Inside each finger of a motorised toy hand, small gears turn on plastic cross axles, 4.7 mm across with arms 1.8 mm thick. We need the spacer that sits on such an axle between a gear and the link beside it, where the gap is 4.15 mm, and keeps the axle from sliding. It turns with the axle. The rounded end of a fixed plate, 3.7 mm in radius, has its centre 8 mm from the axle's. The spacer is also the finger's end stop: at each end of travel a fixed bar's face lies 3.6 mm from the axle's centre, and the motor can press the spacer against it with about 35 N. A child pushes it on by hand, and it runs dry. We use 780,000 a year.

The stop bars set the outside: 7.2 mm in diameter, which leaves 8 - 3.7 - 3.6 = 0.7 mm to the plate's end. The length is 3.8 mm, so 0.35 mm of the gap stays free and the gear isn't pinched.

The cross hole has to grip, yet go on by hand. Only the middle 2 mm is tight, by 0.02 mm on the flanks of the arms. Beyond that the slots are 0.06 mm wider than the arms, and the 4.9 mm span clears their tips.

It is moulded in ABS, with two slides that meet in the hole. The outside has a shallow waist of 6.8 mm, where 0.95 mm of wall remains beyond the slot's end.

The part in CadQuery (millimetres):

```python
"""Half bush."""

import cadquery as cq

THIN_T = 3.9
HOLE_D = 4.9
GRIP = 0.02
AXLE_ARM = 1.8
AXLE_ROOT = 0.5
LAND_L, EASE, SLOT_CORNER = 2.0, 0.06, 0.25  # a cross hole grips the arms' flanks on a short land, and is so much wider elsewhere
BUSH_D, BUSH_WAIST = 7.2, 6.8
SEAM = 0.1
LEAD_IN = 0.4


def cross_way(more):
    """The section of a cross hole, its slots so much wider than the arms; it clears their tips and roots, and all its corners are broken."""
    tip, side = HOLE_D / 2, (AXLE_ARM + more) / 2
    root = side + AXLE_ROOT + SEAM
    arm = [
        (root, -side),
        (tip - SLOT_CORNER, -side),
        (tip, SLOT_CORNER - side),
        (tip, side - SLOT_CORNER),
        (tip - SLOT_CORNER, side),
        (root, side),
    ]
    return (
        arm
        + [(-y, x) for x, y in arm]
        + [(-x, -y) for x, y in arm]
        + [(y, -x) for x, y in arm]
    )


def axle_hole(thick):
    tool = cq.Workplane("XY").polyline(cross_way(-GRIP)).close().extrude(LAND_L / 2, both=True)
    for way in (1, -1):
        tool = tool.union(
            cq.Workplane("XY")
            .workplane(offset=way * LAND_L / 2)
            .polyline(cross_way(EASE))
            .close()
            .extrude(way * (thick + SEAM - LAND_L) / 2)
        )
    return tool


length = THIN_T - SEAM

half, flange = length / 2, 1.1
result = (
    cq.Workplane("XZ")
    .polyline([
        (0, -half),
        (BUSH_D / 2, -half),
        (BUSH_D / 2, flange - half),
        (BUSH_WAIST / 2, flange - half + LEAD_IN),
        (BUSH_WAIST / 2, half - flange - LEAD_IN),
        (BUSH_D / 2, half - flange),
        (BUSH_D / 2, half),
        (0, half),
    ])
    .close()
    .revolve(360, (0, 0, 0), (0, 1, 0))
    .cut(axle_hole(length))
)
```
